Inside a survey drone, two upright side plates hang the fuselage and its load on the wing's spars. Design the plate; one serves both sides. The datum is the main spar's axis.

- Main spar: 22 mm tube through the plate.
- Rear spar: 8 mm tube, 115 mm aft and 5.3 mm lower.
- Wiring duct: 51 x 16 mm outside, tilted 2° nose-up, centred 50 mm aft and 1.5 mm lower.
- Front satellite antenna's lead, 1.8 mm: crosses the left plate 48 mm ahead and 9 mm lower.
- Bulkheads, 2 mm thick: their facing sides lie 104 mm ahead and 164 mm aft.
- Payload deck, 2 mm thick: its top is 37.4 mm below.
- The fuselage's roof slopes down toward the rear.
- Load: about 210 N per plate in a 4 g gust, mostly into the main spar.
- The parts must locate each other while the glue sets.
- Every gram counts.
- 300 a year.

Spar loads enter through the edge of a hole, so the plate is phenolic laminate, 2 mm thick. The 210 N on 22 x 2 mm is under 5 MPa.

Routing from sheet suits a flat part with many openings. The plate is 268 mm long and fills the space between the bulkheads; it stands 55 mm high, with its top cut down at the rear to follow the roof.

Four tabs, 12 mm wide and 2 mm long, plug into the bulkheads and the deck and set the frame square before bonding. Small round reliefs at their roots let the cutter finish the corners.

The spar holes are 0.2 mm over the tubes' nominal size for sliding and glue. The duct's window is 52.2 x 17.2 mm, about 0.6 mm clear all round. A 68 x 34 mm opening ahead of the main spar and two slots below the spars take out weight; the opening also passes the antenna's lead.

CAD program (build123d, mm):

```python
"""Wing bearer, in side view: x runs aft from the aircraft's nose, y up from the floor. The main spar's axis lies at x 440.2, y 221.4."""

from functools import cache
from build123d import *

CUT = Mode.SUBTRACT
PLATE = 2
SLIDE = 0.2  # holes are this much over the tubes and pins that they take
TAB = 12
BULKHEADS = (335, 605)
DECK_Z = 183
BEARER_TAB_Z = 200
DECK_TABS = (360, 580)
INCIDENCE = 2
SPAR_X, WING_Z = 440, 217
SPAR = (SPAR_X, 4.4, 22)
REAR_SPAR = (555, 3.1, 8)
CONNECTOR = (490, 4.6)
CONNECTOR_SIZE = (64, 14)
ROOT_WINDOW = (52, 17)


def joint_holes(*rounds, window=CONNECTOR_SIZE, at=CONNECTOR, play=SLIDE):
    """The holes for the spars and the window for the duct, in the wing's x and z."""
    with BuildSketch() as sketch:
        for x, z, d in rounds:
            with Locations((x, z)):
                Circle((d + play) / 2)
        with Locations(at):
            RectangleRounded(window[0] + play, window[1] + play, 2.1)
    return sketch.sketch


WING_IN_SIDE_VIEW = Pos(SPAR_X, WING_Z) * Rot(0, 0, -INCIDENCE) * Pos(-SPAR_X, 0)


def tabs(places):
    """Tabs as long as a plate is thick. Each place lies on an edge, with its y pointing out."""
    with BuildSketch() as sketch:
        with Locations(*places):
            Rectangle(TAB, 2 * PLATE)
    return sketch.sketch


def reliefs(places):
    """Room for the cutter at the roots of tabs."""
    with BuildSketch() as sketch:
        with Locations(*places), Locations(*[(s * (TAB / 2 + 0.7), 0.7) for s in (-1, 1)]):
            Circle(1.05)
    return sketch.sketch


def on_edge(points, turn=0):
    return [Location(p, turn) for p in points]


BEARER_X = (BULKHEADS[0] + PLATE / 2, BULKHEADS[1] - PLATE / 2)


@cache
def make_wing_bearer():
    """One of two side plates that hang the bulkheads and the payload deck on the wing's spars"""
    edges = [Location((x, BEARER_TAB_Z), turn) for x, turn in zip(BEARER_X, (90, -90))] + on_edge([(x, DECK_Z + PLATE / 2) for x in DECK_TABS], 180)
    with BuildPart() as plate:
        with BuildSketch():
            with Locations((BEARER_X[0], DECK_Z + PLATE / 2)):
                Rectangle(BEARER_X[1] - BEARER_X[0], 55, align=(Align.MIN, Align.MIN))
            Polygon((470, 239.5), (BEARER_X[1] + 1, 226), (BEARER_X[1] + 1, 242), align=None, mode=CUT)
            add(tabs(edges))
            add(reliefs(edges), mode=CUT)
            add(WING_IN_SIDE_VIEW * joint_holes(SPAR, REAR_SPAR, window=ROOT_WINDOW), mode=CUT)
            with Locations((382, 212)):
                RectangleRounded(68, 34, 10, mode=CUT)
            with Locations((490, 198)):
                SlotOverall(90, 12, mode=CUT)
            with Locations((566, 198)):
                SlotOverall(44, 12, mode=CUT)
        extrude(amount=PLATE / 2, both=True)
    return plate.part


result = make_wing_bearer()
```
